Design the moving arm of a rib spreader. It slides on a toothed bar, carries the hand crank that drives it, and pulls one side of the chest open with its blade. Data: the bar's centreline, and the face on which the crank's flange sits, 6.5 mm in front of the bar's mid-plane.

- Bar: 19.85 x 5.85 mm, with 0.4 mm chamfers along its edges, hardened, teeth on the edge away from the blade.
- Crank: axis 9.1 mm from the centreline, at the teeth. Two 13.92 mm journals, 0 to 2.75 mm and 9.6 to 13 mm behind the face; R0.5 under the 17 mm flange. Between them, pins sweep a 6 mm radius.
- The crank drops in from the front. Its handle sweeps 2 mm above the face.
- Blade: 80 to 110 mm long, 25 to 40 mm deep, its middle 117 mm from the centreline. The opposite blade comes within 18 mm of this arm's inner face.
- Load: 470 N at the blade's middle; friction on the bar about 0.175.
- Comes off the bar for cleaning; steam at 134 °C.
- 1,000 a year, no forging or pressing dies.

The load acts 126 mm from the drive and cocks the arm on its bar, so length along the bar matters most. The housing is 66 mm long. With about 60 mm between bearing points, each edge carries 470 x 126/60 = 990 N, and friction adds 0.73 of the load to the drive. Half the length would double both.

It is investment cast in 420 stainless, with housing, shank and curled blade in one, then hardened to 48 HRC. The 20 x 6 mm passage is broached straight through and leaves 0.15 mm of play. Its mouths have 0.8 mm lead-ins to find the bar.

The 14 mm bore crosses both 3.5 mm walls and gives the journals 0.08 mm of play. Its mouth opens to 15.2 mm, clear of the R0.5, so the flange seats.

The shank is 19 x 4 mm and bends at about 130 MPa. The blade is 97 mm long, with a lip 2.5 mm thick that hooks outward behind the bone.

The part in FreeCAD (millimetres):

```python
"""Sliding arm.

X = 0 is the arm's inner face, Y = 0 the mid-plane of the toothed bar (the rack), and Z = 0 its tooth tips,
9.925 mm from its centreline. The blade points to +Z, and the crank's flange sits on the face toward -Y.
"""

import FreeCAD as App
import Part
from FreeCAD import Vector
from math import asin, atan, cos, degrees, pi, radians, sin, tan

PASSAGE_T, PASSAGE_H, SLIDE_PLAY = 6, 20, 0.15  # the play comes off the rack
RACK_H = PASSAGE_H - SLIDE_PLAY
LEAD_IN = 0.8  # in both mouths of the housing
ARM_W, ARM_T, EDGE_R = 19, 4, 0.8
BASE_T, BASE_LOW, BASE_TOP = 13, -12, 28  # housing
HOUSING_L = 66
HOUSING_R = 4
SHOULDER_R = 10
SWEEP_Z, CREASE_R = 60, 2  # the back sweeps from the base down to the shank
BEND_Z, BEND, BEND_R = 70, 6, 120
PASSAGE_R = 0.5  # in the passage's corners
FRONT = -BASE_T / 2
BLADE_FROM, BLADE_L, BOW_R = 10, 97, 475
CURL_AT, CURL_R, CURL_IN_R, LIP_ANGLE = 2, 13.5, 10.1, 25
LIP_T, LIP_REACH, LIP_W = 2.5, 6, 17
TAPER_R, NOSE_R, NOTCH_R = 1600, 6, 1.5
BLADE_MID = BLADE_FROM + BLADE_L / 2
BLADE_PLANE = App.Placement(Vector(0, FRONT, BEND_Z), App.Rotation(Vector(1, 0, 0), -BEND))
BORE_X, BORE_Z = 36, 0.8  # the axis lies just inside the tooth tips, so that the free pin clears them
BORE_D = 14
BORE_MOUTH = 15.2


def outline(points, *curves):
    """Face within a polyline and the curves that lead from its end back to its start."""
    return Part.Face(Part.Wire(Part.makePolygon(points).Edges + [curve.toShape() for curve in curves]))


def nearest_edge(shape, point):
    return min(shape.Edges, key=lambda edge: edge.CenterOfMass.distanceToPoint(point))


def curl_line(flange, lip):
    """Flange end, corner and lip end of a line that lies so far under the blade's outer face."""
    a, end = radians(LIP_ANGLE), 2 * ARM_W
    corner = -CURL_AT - CURL_R / tan(a / 2) + lip / sin(a) + flange / tan(a)
    return [Vector(end, flange, 0), Vector(corner, flange, 0), Vector(end, flange + (end - corner) * tan(a), 0)]


def bowed(line, curl_r):
    """All that a curl line encloses, swept so that the blade is slightly hollow along its length."""
    flange_end, corner, lip_end = line
    a = radians(LIP_ANGLE)
    length = curl_r / tan(a / 2)
    curl_start = corner + Vector(length, 0, 0)
    curl_mid = corner + Vector(cos(a / 2), sin(a / 2), 0) * (curl_r / sin(a / 2) - curl_r)
    curl_end = corner + Vector(cos(a), sin(a), 0) * length
    section = outline([curl_end, lip_end, flange_end, curl_start], Part.Arc(curl_start, curl_mid, curl_end))

    start, axis, half = Vector(-BOW_R, 0, 0), Vector(0, 1, 0), degrees(BLADE_MID / BOW_R)
    sweep = section.revolve(start, axis, 2 * half)
    sweep.rotate(start, axis, -half)
    sweep.translate(Vector(0, 0, BLADE_MID))
    return sweep


def blade():
    """Flange, curl and lip: X outward, Y into the wound, Z along the arm."""
    inner, tip = LIP_REACH - LIP_W - CURL_R, BLADE_FROM + BLADE_L
    taper = asin((BLADE_L - NOSE_R) / (TAPER_R - NOSE_R))

    def edge(angle):
        return Vector(ARM_W - TAPER_R * (1 - cos(angle)), 0, BLADE_FROM + TAPER_R * sin(angle))

    # outline of the flange
    nose = Vector(ARM_W - TAPER_R + (TAPER_R - NOSE_R) * cos(taper), 0, tip - NOSE_R)
    nose_top = nose + Vector(0, 0, NOSE_R)
    turn = (taper + pi / 2) / 2
    flange = outline(
        [nose_top, Vector(inner, 0, tip), Vector(inner, 0, BLADE_FROM), Vector(ARM_W, 0, BLADE_FROM)],
        Part.Arc(Vector(ARM_W, 0, BLADE_FROM), edge(taper / 2), edge(taper)),
        Part.Arc(edge(taper), nose + Vector(cos(turn), 0, sin(turn)) * NOSE_R, nose_top),
    ).extrude(Vector(0, CURL_R, 0))

    # outline of the lip
    root = LIP_REACH - LIP_W
    ellipse = Part.Ellipse(
        Vector(root, CURL_R, tip),
        Vector(LIP_REACH, CURL_R, BLADE_MID),
        Vector(root, CURL_R, BLADE_MID),
    )
    lip = outline(
        [
            Vector(root, CURL_R, tip),
            Vector(inner, CURL_R, tip),
            Vector(inner, CURL_R, BLADE_FROM),
            Vector(root, CURL_R, BLADE_FROM),
        ],
        Part.ArcOfEllipse(ellipse, 0, pi),
    ).extrude(Vector(0, 2 * CURL_R, 0))

    curl = bowed(curl_line(0, 0), CURL_R).cut(bowed(curl_line(ARM_T, LIP_T), CURL_IN_R))
    return flange.fuse(lip).removeSplitter().common(curl)


def sharp_edges(part):
    edges = []
    for edge in part.Edges:
        middle = edge.valueAt(edge.getParameterByLength(edge.Length / 2))
        normals = [
            face.normalAt(*face.Surface.parameter(middle)) for face in part.ancestorsOfType(edge, Part.Face)
        ]
        if len(normals) == 2 and normals[0].getAngle(normals[1]) > radians(10):
            edges.append(edge)
    return edges


def arm():
    """Base, shank and blade in one, with the lip toward +X and every edge rounded."""
    back = FRONT + ARM_T
    root = [BLADE_PLANE.multVec(Vector(0, y, BLADE_FROM)) for y in (0, ARM_T)]
    bends = [Vector(0, FRONT, BEND_Z), Vector(0, back, BEND_Z - ARM_T * tan(radians(BEND / 2)))]
    crease = Vector(0, -FRONT, BASE_TOP + CREASE_R)

    # the sweep leaves the shank tangentially
    sweep = Vector(0, back, SWEEP_Z)
    half = atan((crease.y - sweep.y) / (sweep.z - crease.z))
    sweep_r = (sweep.z - crease.z) / sin(2 * half)
    sweep_mid = sweep + Vector(0, 1 - cos(half), -sin(half)) * sweep_r

    side = outline(
        [
            crease,
            Vector(0, -FRONT, BASE_LOW),
            Vector(0, FRONT, BASE_LOW),
            bends[0],
            root[0],
            root[1],
            bends[1],
            sweep,
        ],
        Part.Arc(sweep, sweep_mid, crease),
    ).extrude(Vector(HOUSING_L, 0, 0))
    for corner, r in ((bends[0], BEND_R), (bends[1], BEND_R - ARM_T), (crease, CREASE_R)):
        side = side.makeFillet(r, [nearest_edge(side, corner + Vector(HOUSING_L / 2, 0, 0))])

    top = BASE_LOW + BEND_Z + BLADE_L
    plan = outline([
        Vector(x, -BASE_T, z)
        for x, z in (
            (0, BASE_LOW),
            (HOUSING_L, BASE_LOW),
            (HOUSING_L, BASE_TOP),
            (ARM_W, BASE_TOP),
            (ARM_W, top),
            (0, top),
            (0, BASE_LOW),
        )
    ]).extrude(Vector(0, 2 * BASE_T, 0))
    plan = plan.makeFillet(SHOULDER_R, [nearest_edge(plan, Vector(ARM_W, 0, BASE_TOP))])
    corners = ((0, BASE_LOW), (HOUSING_L, BASE_LOW), (HOUSING_L, BASE_TOP))
    plan = plan.makeFillet(HOUSING_R, [nearest_edge(plan, Vector(x, 0, z)) for x, z in corners])

    notch = BLADE_PLANE.multVec(Vector(0, ARM_T / 2, BLADE_FROM))
    placed_blade = blade()
    placed_blade.Placement = BLADE_PLANE
    part = side.common(plan).fuse(placed_blade).removeSplitter()
    part = part.makeFillet(NOTCH_R, [nearest_edge(part, notch)])
    return part.makeFillet(EDGE_R, sharp_edges(part))


def passage():
    """The way for the rack, right through the housing."""
    box = Part.makeBox(
        2 * (HOUSING_L + 1),
        PASSAGE_T,
        PASSAGE_H,
        Vector(-(HOUSING_L + 1), -PASSAGE_T / 2, (RACK_H - PASSAGE_H) / 2),
    )
    return box.makeFillet(PASSAGE_R, [edge for edge in box.Edges if edge.Length > PASSAGE_H + 1])


def mouths(part):
    return [
        edge
        for face in part.Faces
        for wire in face.Wires
        if not wire.isSame(face.OuterWire)
        for edge in wire.Edges
    ]


part = arm().cut(passage())
part = part.makeChamfer(LEAD_IN, mouths(part))

bore_at, inward = Vector(BORE_X, FRONT, BORE_Z), Vector(0, 1, 0)
bore = Part.makeCylinder(BORE_D / 2, BASE_T + 1, bore_at, inward)  # through both walls
countersink = Part.makeCone(BORE_MOUTH / 2, 0, BORE_MOUTH / 2, bore_at, inward)
part = part.cut(bore.fuse(countersink)).removeSplitter()

result = part
Part.show(result)
```
